- Keeps water out where a rubber cable enters a plug, and passes the clamping force to the sheath.
- Datum: the housing's seat face; distances run outwards along the cable.
- Seat: 67.2 mm across, 4 mm deep. The foot of a clamping collet then lands on the housing and covers it.
- Collet's inside radius: 32.5 mm at 4 mm, 31.55 at 26, 29.6 at 30, 28.85 at 45, where claws of radius 27.65 mm begin.
- The collet's jaws swing inwards by up to 7.5 mm a side at 41 mm, and spring back.
- Cable: 43 to 49 mm directly. For thinner ones, a push-in rubber ring 50 mm across and 15 mm long, with a bead 0.8 mm high round its middle, sits under the jaws.
- Pull on the cable: 200 N.
- IP67, -25 to +80 °C, sunlight.
- Annual need: 20,000.

The seal must be tight against the housing at one end and follow moving jaws at the other. EPDM stands weather and 80 °C, and stays soft in the cold; at 55 Shore A the jaws can press it onto the sheath. It is compression moulded.

The flange is 5 mm thick in a seat 4 mm deep, so the collet's foot squeezes it by 1 mm and no more. It is 0.4 mm oversize in radius and stays put while the gland is assembled. The outside follows the collet with the same 0.4 mm.

The last 15 mm has a 50 mm bore and a wall of 4.3 to 5 mm, which lies under the jaws. Between there and the flange the wall is about 3 mm, so the sleeve bends with the jaws.

A groove 0.8 mm deep in the bore holds the bead of the ring for thinner cables. It strips off the core, as rubber stretches.

The part in OpenSCAD (millimetres):

```openscad
// Cable seal. A flanged bush for the thickest cables; rings are buttoned into it for the thinner ones

$fn = 180;

SEAT_R = 33.6;
SEAL_FLANGE = 5;
SEAL_FIT = 0.4;
SEAL_GRIP = 15;
SEAL_BORES = [14.5, 18, 21.5, 25];  // radii of the rings and the seal, for cables to 29, 36, 43 and 49 mm
SEAL_BEAD = 0.8;
JAW_Z = 22;
CLAW_Z = 41;
COLLET_BORE = [[28.85, CLAW_Z], [29.6, CLAW_Z - SEAL_GRIP], [31.55, JAW_Z], [32.5, 0]];
ARC_STEPS = 8;  // facets of a rounded corner

function reversed(list) = [for (i = [len(list) - 1 : -1 : 0]) list[i]];
function unit(v) = v / norm(v);
function xy(p) = [p[0], p[1]];

// The arc of radius r that rounds corner p between its neighbours a and b
function corner(a, p, b, r) =
    let (
        u = unit(a - p),
        w = unit(b - p),
        half = acos(u * w) / 2,
        centre = p + unit(u + w) * r / sin(half),
        first = p + u * r / tan(half) - centre,
        from = atan2(first[1], first[0]),
        sweep = sign(cross(-u, w)) * (180 - 2 * half)
    )
    [for (i = [0 : ARC_STEPS])
        let (angle = from + sweep * i / ARC_STEPS)
        centre + r * [cos(angle), sin(angle)]];

// A closed profile through [u, v] or [u, v, corner radius]
module outline(points) {
    n = len(points);
    polygon([for (i = [0 : n - 1])
        let (p = points[i])
        each len(p) == 3
            ? corner(xy(points[(i + n - 1) % n]), xy(p), xy(points[(i + 1) % n]), p[2])
            : [p]]);
}

// The line on which two rubbers of the gland nest: a bead of the inner one lies in a groove of the outer.
function beaded(r, start = 0) =
    let (middle = start + SEAL_GRIP / 2, crest = r + SEAL_BEAD)
    [[r, start, 0.5], [r, middle - 1.2], [crest, middle - 0.7],
     [crest, middle + 0.7], [r, middle + 1.2], [r, start + SEAL_GRIP, 0.5]];

grip = SEAL_FLANGE + CLAW_Z - SEAL_GRIP;
skin = [for (p = reversed(COLLET_BORE)) [p[0] + SEAL_FIT, SEAL_FLANGE + p[1]]];

module seal() {
    rotate_extrude()
        outline(concat(
            [[SEAT_R - 3.6, 0], [SEAT_R + SEAL_FIT, 0], [SEAT_R + SEAL_FIT, SEAL_FLANGE, 0.3]],
            skin,
            reversed(beaded(SEAL_BORES[3], grip)),
            [[SEAT_R - 4.4, grip - 5]]
        ));
}

seal();
```
